One of three jaws that cross at a gripper's axis, this one carries a finger. Measure from the axis and the channel floor, jaw open; it closes 2.5 mm inward.

- Channel: 20 mm wide on the finger side, 8 mm opposite, ceiling at 23 mm, housing radius 42.5 mm. Inside radius 26 mm it has no floor, and no walls up to 16.5 mm. Side play 0.05 mm, height play 0.02 mm.
- Roof slot: 12 mm wide from radius 18.5 mm outward; roof top at 26 mm.
- Other jaws fill the height below 7.2 mm and above 15.5 mm, from 15 mm on the tail side to 12 mm on the finger side, assembly included.
- Drive: a fork 13 mm wide inside, with a 5.98 mm key at each flank, leaning outward 25° from the axis and centred at radius 18.5 mm at floor level. The jaw slides down it from above.
- Finger: M5 bolt at radius 31 mm, between two 2.5 mm pins 12 mm apart, standing 4 mm high.
- Load: 808 N outward or 700 N inward, 50 mm above the finger seat.
- Oiled; 300 a year.

The finger load tips the jaw, so I make it as long as the housing allows: 82 mm, guided at both rims. The tail ends at radius 39.5 mm and stays inside when closed.

It is milled from 16MnCr5 and case-hardened for wear, then ground and lapped to its channel. The pad stays soft for its thread and pressed pins.

At the crossing a bridge 7.2 mm high remains, from 7.7 to 14.9 mm, between notches 30 mm long with 3 mm corner radii. The bar widens from 8 to 20 mm through the crossing, as the bending moment grows toward the head.

A slanted 6 mm groove in each flank takes the keys and leaves a 12 mm web. Driving both flanks avoids twisting the jaw. The grooves run right through, so the jaw can slide down its fork and a wheel can grind them.

The pad is 11.7 mm wide and stands 0.2 mm above the roof, so the finger rests on the jaw alone. Shallow grooves under head and tail hold oil.

CAD program (CadQuery, mm):

```python
"""Middle jaw."""

from math import cos, radians, sin, sqrt, tan
import cadquery as cq

outer_d = 85
cover_h = 13
edge_break = 0.3
tap_drill = {4: 3.3, 5: 4.2}
drill_point = 140
mouth = 0.2  # chamfer on tapped and reamed holes
press_fit = 0.02
ream_stock = 0.2
ream_runout = 1
play = 0.02  # in height and on the keys: each jaw is ground and lapped to its own channel and fork
side_play = 0.05  # of a jaw between its channel's milled walls: 0.01 to 0.09 over a lot, and 0.1 is the limit
oil_groove_d = 2.5
oil_groove_depth = 0.3
oil_groove_r = 33  # across the underside of head and tail
ramp = 25  # from the axis
cam_r = 18.5  # middle of the cam groove at the underside of an open jaw
cam_w = 6
web_w = 12  # left between the two grooves, which pass beside the pad
root_fillet = 0.5  # in the corners of hardened faces
channel_depth = 13
lip_t = 3
head_w = 20
tail_w = 8
channel_h = channel_depth + cover_h - lip_t
jaw_h = channel_h - play
tail_end_r = 39.5
flare_span = (-7, 18)  # the bar widens from tail to head as its bending moment grows
flare_fillet = 20
back_chamfer = root_fillet  # clears the round roots of the cover's channels
shoulder_lead = (2, 0.5)  # length and drop of the lead-in under the cover's lips
pad_start_r = 22
pad_w = 12
pad_play = 0.3
pad_proud = 0.2
pad_top = channel_depth + cover_h + pad_proud
pad_relief_w = 0.8
pad_relief_depth = 0.4
pad_relief_start_r = 18
pad_relief_runout = 8  # radius
bridge_h = 7.2
bridge_relief = 0.3  # the upper bridge stays clear of the ceiling, so that all three jaws bear alike
bridge_gap = (jaw_h - bridge_relief - 3 * bridge_h) / 2
notch_span = (-16, 14)
notch_fillet = 3
finger_bolt_r = 31
finger_bolt_d = 5
finger_thread_depth = 9
finger_drill_depth = 11.5
pin_pitch = 12
pin_radii = (finger_bolt_r - pin_pitch / 2, finger_bolt_r + pin_pitch / 2)
pin_d = 2.5
pin_len = 10
pin_proud = 4


def ramp_at(height, across, z=0):
    """How far along the ramp a flank reaches that height."""
    return (height - z + across * sin(radians(ramp))) / cos(radians(ramp))


def point_len(d):
    return d / 2 / tan(radians(drill_point / 2))


def notch_levels(level):
    """Underside and top of the bridge that a jaw keeps at the crossing: level 0, 1 or 2."""
    low = level * (bridge_h + bridge_gap)
    return low, low + bridge_h


def blind_hole(d, depth, drill_d, drill_depth):
    """A tapped or reamed hole down from z = 0, with its chamfer and the drilled hole beyond it."""
    profile = [(0, 0), (d / 2 + mouth, 0), (d / 2, -mouth), (d / 2, -depth), (drill_d / 2, -depth),
               (drill_d / 2, -drill_depth), (0, -drill_depth - point_len(drill_d))]
    return cq.Workplane("XZ").polyline(profile).close().revolve(360, (0, 0, 0), (0, 1, 0))


def tapped_hole(d, depth, drill_depth):
    return blind_hole(d, depth, tap_drill[d], drill_depth)


def reamed_hole(d, fit, depth):
    return blind_hole(d + fit, depth, d - ream_stock, depth + ream_runout)


def cam_groove():
    """The slanted groove of one flank; it runs right through, from underside to back."""
    return (
        cq.Workplane("XZ", origin=(0, -web_w / 2, 0))
        .center(cam_r, 0)
        .slot2D(2 * ramp_at(pad_top, cam_w) + cam_w, cam_w, 90 - ramp)
        .extrude(head_w / 2)
        .faces(">Y").edges().fillet(root_fillet)
    )


level = 1

r, head, tail, pad = outer_d / 2, (head_w - side_play) / 2, (tail_w - side_play) / 2, (pad_w - pad_play) / 2
bridge_low, bridge_high = notch_levels(level)
notch_x, notch_len = sum(notch_span) / 2, notch_span[1] - notch_span[0]
flare_start, flare_end = flare_span
head_end = sqrt(r**2 - head**2)
pad_end = sqrt(r**2 - pad**2)
bolt_hole = tapped_hole(finger_bolt_d, finger_thread_depth, finger_drill_depth)
pin_hole = reamed_hole(pin_d, -press_fit, pin_len - pin_proud)
groove = cam_groove()

# Tail, flare and head; the head's end follows the housing
jaw = (
    cq.Workplane("XY")
    .moveTo(-tail_end_r, -tail)
    .lineTo(flare_start, -tail)
    .lineTo(flare_end, -head)
    .lineTo(head_end, -head)
    .threePointArc((r, 0), (head_end, head))
    .lineTo(flare_end, head)
    .lineTo(flare_start, tail)
    .lineTo(-tail_end_r, tail)
    .close()
    .extrude(jaw_h)
    .edges("|Z").filter(lambda edge: abs(edge.Center().x - flare_start) < 0.01)
    .fillet(flare_fillet)
)
# No sharp edge runs on floor or ceiling
jaw = jaw.faces("<Z").edges().chamfer(edge_break)
jaw = (
    jaw.faces(">Z").edges()
    .filter(lambda edge: edge.Center().x < finger_bolt_r)
    .chamfer(back_chamfer)
)
for y in (-pad, pad + head):
    jaw = jaw.cut(
        cq.Workplane("XZ", origin=(0, y, 0))
        .polyline([(r - shoulder_lead[0], jaw_h), (r, jaw_h - shoulder_lead[1]), (r, jaw_h)])
        .close()
        .extrude(head)
    )

# Finger pad, with a grinding relief along each side
jaw = jaw.union(
    cq.Workplane("XY", origin=(0, 0, jaw_h))
    .moveTo(pad_start_r, -pad)
    .lineTo(pad_end, -pad)
    .threePointArc((r, 0), (pad_end, pad))
    .lineTo(pad_start_r, pad)
    .close()
    .extrude(pad_top - jaw_h)
)
jaw = jaw.faces(">Z").edges("%CIRCLE").chamfer(edge_break)
for y in (-pad, pad + pad_relief_w):
    jaw = jaw.cut(
        cq.Workplane("XZ", origin=(0, y, 0))
        .center(r, jaw_h - pad_relief_depth + pad_relief_runout)
        .slot2D(2 * (r - pad_relief_start_r) + 2 * pad_relief_runout, 2 * pad_relief_runout)
        .extrude(pad_relief_w)
    )

# Notches for the other two jaws; the ends of a deep one in the back are chamfered
notches = [(notch_x, bridge_high + jaw_h / 2)]
if level > 0:
    notches.append((notch_x, bridge_low - jaw_h / 2))
for x, z in notches:
    jaw = jaw.cut(
        cq.Workplane("XZ", origin=(0, head_w, 0))
        .center(x, z)
        .rect(notch_len, jaw_h)
        .extrude(2 * head_w)
        .edges("|Y").fillet(notch_fillet)
    )
if level < 2:
    jaw = jaw.cut(
        cq.Workplane("XZ", origin=(0, head_w, 0))
        .pushPoints([(x, jaw_h) for x in notch_span])
        .polygon(4, 2 * edge_break)
        .extrude(2 * head_w)
    )

# A cam groove in each flank of the head
jaw = jaw.cut(groove).cut(groove.mirror("XZ"))

# Oil grooves under head and tail
jaw = jaw.cut(
    cq.Workplane("XZ", origin=(0, head_w, 0))
    .pushPoints([(x, oil_groove_depth - oil_groove_d / 2) for x in (-oil_groove_r, oil_groove_r)])
    .circle(oil_groove_d / 2)
    .extrude(2 * head_w)
)

# Finger seat
jaw = jaw.cut(bolt_hole.translate((finger_bolt_r, 0, pad_top)))
for x in pin_radii:
    jaw = jaw.cut(pin_hole.translate((x, 0, pad_top)))

result = jaw
```
